The frame of a carton-forming machine has posts of 50 x 100 mm box section. This beam joins two posts along the machine's side.
- Clear length between the posts: 1,085 mm.
- At the bottom, the beam is part of a run that spans 1,930 mm between castors and carries 1.2 N for each millimetre. That run may sag 2 mm at most.
- Two M6 fixing points, 70 mm apart, in the middle of the outward side, on the two beams (one top, one bottom) at the side where the magazine stands.
- Four in each machine, two at the top and two at the bottom, 120 a year. The top one away from the magazine lies flat, with half of its 100 mm outside the posts.
- The frame can't be machined after welding.

Sag decides the section. For a run of 1,930 under 1.2 N/mm, box tube of 50 x 100 x 3 standing on edge sinks about 1 mm, while 50 x 50 x 3 would sink 5. The bending moment is 1.2 x 1,930² / 8 = 559 N m, only some 26 MPa. The same section as the posts also gives flush, simple welds on the three beams that stand on edge; the flat one meets the posts over half its width.

So it is S235 tube sawn square to 1,085, with the ends broken by 0.3. Both ends are plain butts: with no machining afterwards, the saw cut is what sets the frame's length.

Two holes of 9 mm, 35 on each side of the middle, go through one wall only and take M6 rivet nuts, since 3 mm of wall is too little for a thread. All four beams get the holes, so there is one piece to stock; on the two beams away from the magazine they stay empty.

The part in CadQuery (millimetres):

```python
"""Long side beam."""

import cadquery as cq


def both(half, middle=0):
    return (middle - half, middle + half)


NUT_HOLE = {5: 7, 6: 9, 8: 11}  # for the rivet nut that a screw gets in a wall of 4 or less
EDGE_BREAK = 0.3  # brushed off the cut edges of metal pieces that are too long for the tumbler, before welding and coating
ERECTOR_POST_YS = (-3415, -2230, -1390)
BOX_W = 50
BOX_H = 100
BAYS = [(a + BOX_H / 2, b - BOX_H / 2) for a, b in zip(ERECTOR_POST_YS, ERECTOR_POST_YS[1:])]  # between the posts
BEAM_SCREW_YS = both(35)  # capped fixing points in the long side beams


def tube(w, h, wall, length):
    """Cold-formed box section about the Y axis."""
    outside = cq.Workplane("XY").box(w, length, h).edges("|Y").fillet(1.5 * wall)
    inside = cq.Workplane("XY").box(w - 2 * wall, length, h - 2 * wall).edges("|Y").fillet(0.5 * wall)
    return outside.cut(inside)


height = BOX_H
length = BAYS[0][1] - BAYS[0][0]
screws = BEAM_SCREW_YS

nut_holes = (
    cq.Workplane("YZ", origin=(BOX_W / 2, 0, 0))
    .pushPoints([(y, 0) for y in screws])
    .circle(NUT_HOLE[6] / 2)
    .extrude(-3)
)
beam = tube(BOX_W, height, 3, length).cut(nut_holes)

# Breaks the sawn ends of the tube inside and out.
beam = beam.faces("<Y or >Y").edges().chamfer(EDGE_BREAK)

result = beam
```
